A hood is needed to close off the wiring below a cart's switch panel, on the side where a person walks and pushes.

Datum: the rear pair of fixing screws; x forward, z up.
- Base: a channel 272 mm wide outside, its top 15 mm above the datum and its rear edge at x = -13. M4 threads in both sides at x = 0 and 28.
- Push bar: 25.4 mm diameter, centre at x = -68, z = 80. Leave at least 40 mm for knuckles.
- The switch panel's cheeks, 2 mm thick, lie against the outside of the base's sides. Their edge rises from (45, -9) to (45, 33), then slopes to (-5, 97). Stay behind it. The panel's face starts at (-22, 108).
- No load but knocks; no sharp corners toward the user.
- Removable with a hex key. One per cart, 60 a year.

Knuckle room decides the slope. A face that starts low, 54 mm behind the screws, and rises forward at 50° stays 50 mm clear of the bar, against the 40 mm asked. It is 88 mm long and ends below the switch panel's edge without touching it.

Alone, that face would leave a slot of 48 mm up to the panel's face, right in front of the push bar, and fingers would reach the wiring through it. So its upper edge carries a lip 40 mm long and 266 mm wide, bent toward the user so that it rises backward at 60°, its free corners rounded to 5 mm. That leaves 8 mm up to the panel's face, and the lip stays 43 mm clear of the bar. With its screws out, the hood comes back 30 mm, then down and out under the bar.

I fold it from one piece of 2 mm DC01: a sloping face with the lip along its top and a cheek down each side. The cheeks straddle the base, and the hood's four M4 screws go in from the sides. The cheeks are 273 mm apart inside, 1 mm more than the base's width: with four coats of paint between them, of some 0.08 mm each, a hood of the base's own width would be 0.3 mm too tight. The screws draw the cheeks in. Their 4.5 mm holes take up folding errors. The cheeks stop 5 mm short of the switch panel's vertical edge, since both lie in the same plane.

The face has no openings, because nothing is mounted here. The two side bends stiffen it against knocks and round its sides. Tumbling breaks the cut edges before powder coating.

The model, in CadQuery:

```python
"""Console. It is drawn with its face lying flat: x runs up the slope, z out of the face.

The constants count from the cart's own origin, where the brief's datum lies at x = -492, z = 912.
"""

import math

import cadquery as cq

SHEET = 2
CLEAR = {3: 3.4, 4: 4.5, 5: 5.5, 6: 6.6, 8: 9, 10: 10.5}  # ISO 273 clearance holes
SIDES = (-1, 1)
HEAD_W = 272
HEAD_SCREW_Z = 912
CONSOLE_FOOT, CONSOLE_SLOPE, CONSOLE_L, CONSOLE_SCREW_X = (-546, 911), 50, 88, (-492, -464)  # a hood over the head's wiring, its face 50 clear of the push bar
CONSOLE_CHEEK = [(-452, 935), (-452, 903), (-537, 903)]
CONSOLE_PLAY = 1  # between cheeks and base, for four coats of paint
LIP_L, LIP_W, LIP_BEND, LIP_CORNER = 40, 266, 70, 5  # closes the slot under the switch panel; bent 70 degrees out of the face, it rises backward at 60


def at_y(y):
    """The plane across y; its sketches read (x, z)."""
    return cq.Workplane("XZ", origin=(0, y, 0))


def channel(length, width, depth, t, radius):
    """A folded U along x, open downward, with its back on z = 0."""
    outside = (
        cq.Workplane("XY", origin=(0, 0, -depth))
        .box(length, width, depth, centered=(False, True, False))
        .edges("|X and >Z")
        .fillet(radius + t)
    )
    inside = (
        cq.Workplane("XY", origin=(0, 0, -depth))
        .box(length, width - 2 * t, depth - t, centered=(False, True, False))
        .edges("|X and >Z")
        .fillet(radius)
    )
    return outside.cut(inside)


def on_slope(points, foot, slope):
    """Points (x, z) of the cart, as such a panel sees them."""
    c, s = math.cos(math.radians(slope)), math.sin(math.radians(slope))
    return [
        ((x - foot[0]) * c + (z - foot[1]) * s, (z - foot[1]) * c - (x - foot[0]) * s)
        for x, z in points
    ]


def sloping_panel(foot, slope, length, cheek, screws_x, screw):
    """A panel whose two cheeks straddle the base. Origin: middle of the face's lower edge."""
    width, corner = HEAD_W + CONSOLE_PLAY + 2 * SHEET, 2 * SHEET
    panel = channel(length, width, corner + 1, SHEET, SHEET)
    for s in SIDES:
        panel = panel.union(
            at_y(s * (width - SHEET) / 2)
            .polyline([(0, -corner - 1), (length, -corner - 1), *on_slope(cheek, foot, slope)])
            .close()
            .extrude(SHEET / 2, both=True)
        )
    holes = (
        at_y(0)
        .pushPoints(on_slope([(x, HEAD_SCREW_Z) for x in screws_x], foot, slope))
        .circle(CLEAR[screw] / 2)
        .extrude(width, both=True)
    )
    return panel.cut(holes)


def bent_lip():
    """The lip along the face's upper edge. Its bend starts just past that edge, so it needs no relief cuts."""
    near = CONSOLE_L + 1.5
    far = near + SHEET * math.tan(math.radians(LIP_BEND / 2))
    return (
        at_y(0)
        .moveTo(CONSOLE_L, 0)
        .lineTo(near, 0)
        .polarLine(LIP_L, LIP_BEND)
        .polarLine(SHEET, LIP_BEND - 90)
        .lineTo(far, -SHEET)
        .lineTo(CONSOLE_L, -SHEET)
        .close()
        .extrude(LIP_W / 2, both=True)
        .edges(cq.selectors.NearestToPointSelector((near, 0, 0)))
        .fillet(SHEET)
        .edges(cq.selectors.NearestToPointSelector((far, 0, -SHEET)))
        .fillet(2 * SHEET)
        # the lip's free corners
        .faces(">Z")
        .edges("not |Y")
        .fillet(LIP_CORNER)
    )


console = sloping_panel(CONSOLE_FOOT, CONSOLE_SLOPE, CONSOLE_L, CONSOLE_CHEEK, CONSOLE_SCREW_X, 4)
result = console.union(bent_lip())
```
